An encoder's hub is fixed to a motor shaft, and its body rides on the encoder's own small bearings. This part stops the body from turning.

- Motor side: two posts with M3 threads, 35.5 mm either side of the axis along x; their faces are the datum
- Encoder side: two pads with M3 threads, 22 mm either side of the axis along y, facing the posts' plane from 0.4 mm behind it
- A 20 mm hub turns through the middle
- Room: a round well, 79 mm across
- Shaft run-out up to 0.05 mm in any direction, 3,500 rpm; some axial growth with heat
- The run-out should put no more than about 5 N on the encoder's bearings
- Any play or give in angle becomes a position error
- Up to 120 °C; 3,000 a year

The arm has to be stiff in one sense, rotation, and soft in all others. A flat sheet with slots does that without joints or play. It is 0.4 mm spring steel 301, laser cut.

In a 61 x 45 mm plate, a stiff middle hangs between two pairs of leaves, each 1 mm wide. The pair at the posts runs along y and gives in x. The pair at the pads runs along x and gives in y. Turning would have to stretch the leaves lengthways, so the angle holds.

Each leaf is gripped in its middle by a 7 mm ear, which leaves free halves of 14.5 mm at the posts and 17.5 at the pads. Four halves act together: 4 × 12EI/L³ is about 100 N/mm in x and 58 in y. A run-out of 0.05 mm then costs about 5 N at most. Axial growth only bends the thin sheet.

A 24 mm hole clears the hub by 2 mm. The ears make it 78 mm long, just inside the well.

The part in build123d (millimetres):

```python
"""Torque arm. A stiff middle between two pairs of tangential leaves. Those at the posts yield along x and those at the encoder along y,
so that it follows the shaft's run-out and growth and holds only the angle"""

import math
from build123d import *

CLEARANCE = {2.5: 2.9, 3: 3.4, 4: 4.5, 5: 5.5, 6: 6.6}
ARM_T = 0.4
ARM_POST_R = 35.5
ARM_L, ARM_W, ARM_ID, ARM_HOLE_R, ARM_EAR_D = 61, 45, 24, 22, 7
LEAF_W, POST_SLOT, PAD_SLOT = 1, (2, 36), (42, 4)  # the torque arm's four leaves, and the slots that free them


def polar(radius, angle):
    return radius * math.cos(math.radians(angle)), radius * math.sin(math.radians(angle))


def circle_of(radius, count, start=0):
    return [polar(radius, start + k * 360 / count) for k in range(count)]


ARM_POSTS, ARM_PADS = circle_of(ARM_POST_R, 2), circle_of(ARM_HOLE_R, 2, 90)

with BuildPart() as arm:
    with BuildSketch() as flat:
        RectangleRounded(ARM_L, ARM_W, 2 * LEAF_W)
        with GridLocations(ARM_L - 2 * LEAF_W - POST_SLOT[0], 0, 2, 1):
            RectangleRounded(*POST_SLOT, 0.8, mode=Mode.SUBTRACT)
        with GridLocations(0, ARM_W - 2 * LEAF_W - PAD_SLOT[1], 1, 2):
            RectangleRounded(*PAD_SLOT, 0.8, mode=Mode.SUBTRACT)
        smooth = flat.vertices()
        with PolarLocations((ARM_L - LEAF_W) / 2, 2):
            Rectangle(ARM_POST_R - (ARM_L - LEAF_W) / 2, ARM_EAR_D, align=(Align.MIN, Align.CENTER))
        with Locations(ARM_POSTS + ARM_PADS):
            Circle(ARM_EAR_D / 2)
        fillet([v for v in flat.vertices() if abs(v.X) < ARM_POST_R and min(abs(v.X), abs(v.Y)) > 1 and all(v.distance_to(old) > 1e-3 for old in smooth)], 0.8)
        Circle(ARM_ID / 2, mode=Mode.SUBTRACT)
        with Locations(ARM_POSTS + ARM_PADS):
            Circle(CLEARANCE[3] / 2, mode=Mode.SUBTRACT)
    extrude(amount=ARM_T)

result = arm.part
```
